A steel plate full of sockets, 320 × 112 mm with 8 mm corners, closes an opening of 276 × 72 mm (corners 10 mm) in the rear of a robot's base, and the joint must keep out water to IP67. Measured from the plate's centre, M6 screws pass at x 0 and ±150 mm, y ±47 mm; round each of them a steel ring, 10 mm across and 2 mm thick, holds the plate 2 mm off its milled seat. The plate comes off for service, and 600 gaskets are needed a year.

The rings fix the gap at 2 mm, so the gasket only has to fill it with steady pressure. I take closed-cell EPDM foam 3 mm thick, squeezed by a third. It is soft enough for six screws to close a joint of this length without bowing the plate, and its closed cells do not soak up water.

The outline follows the plate and the window follows the opening. That leaves a band 22 mm wide at the ends and 20 mm along the sides. The holes are 10.5 mm, so the rings drop in with 0.25 mm all round. Between hole and window at least 5.75 mm of foam remains, which is the part that seals, since water can creep in along a screw.

A flat frame with six holes is one stroke of a die.

The model, in CadQuery:

```python
"""Plug gasket."""

import cadquery as cq

PLUG_W = 320
PLUG_H = 112
GASKET = 3
GASKET_STOP_D = 10

PLUG_BOLTS = [(u * (PLUG_W / 2 - 10), v * (PLUG_H / 2 - 9)) for u in (-1, 0, 1) for v in (-1, 1)]


def centred(width, height, radius):
    return cq.Workplane("XY").rect(width, height).extrude(GASKET).edges("|Z").fillet(radius)


result = (
    centred(PLUG_W, PLUG_H, 8)
    .cut(centred(276, 72, 10))
    .cut(cq.Workplane("XY").pushPoints(PLUG_BOLTS).circle((GASKET_STOP_D + 0.5) / 2).extrude(GASKET))
)
```
